An inductive switch tells a robot whether a gripper's jaw has reached its place, and this small target, adjustable along the jaw, trips it; 800 are needed a year. It rides in a T-slot in the jaw's back, open at the outer end: from the slot's floor, 9.2 mm wide up to 3 mm, then 6.2 mm wide up to 4.5 mm. The switch is 4 mm across, flush, with 0.8 mm of range, and its face stands 5 mm above that floor, while the body passes at 4.7 mm. The jaw travels 8 mm, and the only access for a key is straight down the switch's seat, through a 3.4 mm window, with the switch out.

A flush inductive switch sees steel best, so the cam is free-cutting steel, milled from flat bar and blackened. Its nose is solid, 4 × 6 mm, because a screw hole under the switch would weaken the signal.

The M2.5 set screw therefore sits in the foot, 4 mm to one side. That is half the jaw's travel: push the cam until the switch trips, move the jaw on by 4 mm, and the screw lies under the key. Turned end for end, the same cam serves a switching point in the other half of the stroke.

Tightening the screw against the slot's floor lifts the cam 0.2 mm, until its 2.8 mm foot locks under the lips. The 4.3 mm high nose then stands at 4.5 mm. That leaves 0.5 mm to the switch, inside its range, and 0.2 mm to the passing body.

The model, in FreeCAD:

```python
"""Switch cam. A T-shaped slider whose nose trips an inductive switch; a set screw in its foot jacks it up against the slot's lips."""

import FreeCAD as App
import Part
from FreeCAD import Vector

JAW_STROKE = 8
RELIEF = 0.2  # between faces that pass without bearing
CAM_L, CAM_W, CAM_FOOT_W = 8.5, 6, 9
CAM_NOSE_L = 4  # the solid target of a flush switch with 0.8 mm of range (IEC 60947-5-2)
CAM_SLOT_H = 4.5
CAM_LIP = 1.5
CAM_H, CAM_FOOT_H = CAM_SLOT_H - RELIEF, CAM_SLOT_H - CAM_LIP - RELIEF
CAM_SCREW = 2.5
CAM_SCREW_X = JAW_STROKE / 2  # beside the nose: the jaw moves on so far to bring it under the key

foot = Part.makeBox(CAM_L, CAM_FOOT_W, CAM_FOOT_H, Vector(-CAM_NOSE_L / 2, -CAM_FOOT_W / 2, 0))
nose = Part.makeBox(CAM_NOSE_L, CAM_W, CAM_H, Vector(-CAM_NOSE_L / 2, -CAM_W / 2, 0))
hole = Part.makeCylinder(CAM_SCREW / 2, CAM_H + 2, Vector(CAM_SCREW_X, 0, -1))
cam = foot.fuse(nose).removeSplitter().cut(hole)

result = cam
Part.show(result)
```
